This wheel drives the last pinion of a hobby servo. Heights start at the top face of the output gear, which turns just below.

A 9-tooth pinion drives it: module 0.4, 20°, shift +0.4, 9.0 mm away, with full teeth from 0 to 2.7 mm. At stall the tooth force is 121 N, and the wheel turns at up to 159 rpm in grease. It is pressed onto its own pinion, which has soft teeth there: 13 of module 0.5, shift +0.4, cut down to 6.8 mm over their tips. The pair can move 0.2 mm along its axis, so keep 0.5 mm above the output gear, and end no higher than 2.7 mm. The output shaft's hub, 7.1 mm across, stands 11.5 mm from the wheel's axis. Yearly need: 100,000.

Centres of 9.0 mm at module 0.4 make 45 teeth in all, so the wheel has 36. Its shift of −0.4 balances the pinion's, and its teeth are 0.04 mm thinner for backlash.

The height left is 2.2 mm, and I use all of it as face width. Root stress at stall is then about 3.5 x 121 / (2.2 x 0.4) = 480 MPa, and pressure on the flanks is high too. That rules out brass and calls for a hard surface: 16MnCr5, turned, broached, hobbed and case hardened.

The wheel is a plain disc, 14.9 mm over its tips, which clears the output hub by 0.5 mm. Its hole copies the pinion's shortened teeth, 0.03 mm tight on the diameter, so the torque passes by shape and the press only holds the parts together. The hard edge shaves the soft teeth to fit as they go in.

CAD program (CadQuery, mm):

```python
"""Third wheel. z = 0 is its underside, 0.5 mm above the top face of the output gear."""

from math import acos, cos, degrees, pi, radians, sin, tan
import cadquery as cq

PRESSURE_ANGLE = 20


class Gear:
    """An involute spur gear: shift in modules, backlash in mm."""

    def __init__(self, module, teeth, shift, backlash=0):
        self.module = module
        self.teeth = teeth
        self.shift = shift
        self.backlash = backlash

    @property
    def tip_d(self):
        return self.module * (self.teeth + 2 + 2 * self.shift)

    @property
    def root_d(self):
        return self.module * (self.teeth - 2.5 + 2 * self.shift)

    def half_tooth(self, radius):
        """Half the angle that a tooth takes up at this radius."""
        alpha, pitch_d = radians(PRESSURE_ANGLE), self.module * self.teeth
        there = acos(min(pitch_d * cos(alpha) / 2 / radius, 1))
        thickness = self.module * (pi / 2 + 2 * self.shift * tan(alpha)) - self.backlash
        return degrees(thickness / pitch_d + tan(alpha) - alpha - tan(there) + there)


ROOT_ROUND = 0.35  # height of the round root, in modules
SHIFT = 0.4  # keeps the small pinions free of undercut; the wheels carry the backlash
WHEEL_3 = Gear(0.4, 36, -SHIFT, 0.04)
PINION_3 = Gear(0.5, 13, SHIFT)
WHEEL_3_T = 2.2
STUB_3_D = 6.8
STUB_PRESS, STUB_ROOT_GAP = 0.03, 0.03  # tight on the diameter, clear of the roots


def polar(radius, angle):
    return radius * cos(radians(angle)), radius * sin(radians(angle))


def toothed(gear):
    """Outline of a gear with rounded roots and a tooth on +x."""
    tip, root, pitch = gear.tip_d / 2, gear.root_d / 2, 360 / gear.teeth
    start = max(root + ROOT_ROUND * gear.module, gear.module * gear.teeth * cos(radians(PRESSURE_ANGLE)) / 2)
    radii = [start + (tip - start) * (k / 4) ** 1.5 for k in range(5)]
    outline = cq.Workplane("XY").moveTo(*polar(start, -gear.half_tooth(start)))
    for k in range(gear.teeth):
        turn = k * pitch
        rising, falling = ([polar(r, turn + side * gear.half_tooth(r)) for r in radii] for side in (-1, 1))
        outline = (
            outline.spline(rising[1:], includeCurrent=True)
            .threePointArc(polar(tip, turn), falling[-1])
            .spline(falling[-2::-1], includeCurrent=True)
            .threePointArc(polar(root, turn + pitch / 2), polar(start, turn + pitch - gear.half_tooth(start)))
        )
    return outline.close()


def stub_hole(pinion, stub_d):
    """Corners of the broached hole that grips a pinion's shortened teeth."""
    outer, inner = (stub_d - STUB_PRESS) / 2, pinion.root_d / 2 + ROOT_ROUND * pinion.module
    flank = [(r, pinion.half_tooth(r)) for r in (inner, (inner + outer) / 2, outer)]
    land = [(outer, k * flank[-1][1] / 2) for k in (-1, 0, 1)]
    tooth = [(r, -a) for r, a in flank] + land + flank[::-1] + [(pinion.root_d / 2 + STUB_ROOT_GAP, 180 / pinion.teeth)]
    return [polar(r, k * 360 / pinion.teeth + a) for k in range(pinion.teeth) for r, a in tooth]


gear = WHEEL_3
thickness = WHEEL_3_T
pinion = PINION_3
stub_d = STUB_3_D

hole = cq.Workplane("XY").polyline(stub_hole(pinion, stub_d)).close().extrude(thickness)
wheel = toothed(gear).extrude(thickness).cut(hole)

result = wheel
```
